Three filters lie stacked on a shelf in a fume cabinet and slide in from the front. I need the side guide that keeps them in line; there's one on each side, so 1,600 a year.

Measure from the shelf's top face and the stack's middle plane. The filters are 490 mm wide and 592 long, and start 6 mm behind the cabinet's front plane. Their tops lie at 29, 77 and 102 mm. The front opening's edge is 247.5 mm from the middle plane, and the cabinet wall 261 mm. On the right wall, 13 mm behind the front plane, two hinge nuts 11 mm across stand 4 mm inward, with their centres at 88 and 118 mm; their screws reach in to 253 mm. Clamp bars press on the top filter between 228 and 247 mm out, and may sit 3 mm low if the stack is thin. They must never land on the guide. It stands on the steel shelf in dusty air and sees only hand pushes from a filter going in askew.

The guide needs a smooth upright face, enough height to catch the top filter, and nothing that a frame can hook on. It is an angle of 1.5 mm DC01 steel, laser cut, bent once, stitch-welded to the shelf and powder-coated.

Its face stands flush with the opening at 247.5 mm, so a filter meets no step and has 2.5 mm of play on each side. The length is 592 mm, like the filters, and it starts 6 mm back with them.

The height is 97 mm. That overlaps the top filter by about 20 mm, yet stays 2 mm under a clamp bar that sits 3 mm low. The top edge is folded outward, away from the filters, to stiffen the long free edge. The fold reaches 12 mm from the guiding face and leaves 1.5 mm to the cabinet wall. On the right it passes between the hinge nuts, 2 mm above the lower one, and the screws end 4 mm short of the guide's back.

The model, in CadQuery:

```python
"""Filter rail.

X runs outward from the guiding face, which stands 247.5 mm from the stack's middle plane.
Y = 0 is at mid-length, and Z = 0 is the shelf's top face.
"""

import cadquery as cq

skin = 1.5
filter_l = 592
guide_lip = 12
guide_h = 97

length = filter_l
outer_radius = 2 * skin  # inner bend radius is one skin

angle = (
    cq.Workplane("XZ")
    .moveTo(0, 0)
    .lineTo(0, guide_h - outer_radius)
    .tangentArcPoint((outer_radius, guide_h), relative=False)
    .lineTo(guide_lip, guide_h)
    .lineTo(guide_lip, guide_h - skin)
    .lineTo(outer_radius, guide_h - skin)
    .tangentArcPoint((skin, guide_h - outer_radius), relative=False)
    .lineTo(skin, 0)
    .close()
    .extrude(length / 2, both=True)
)

result = angle
```
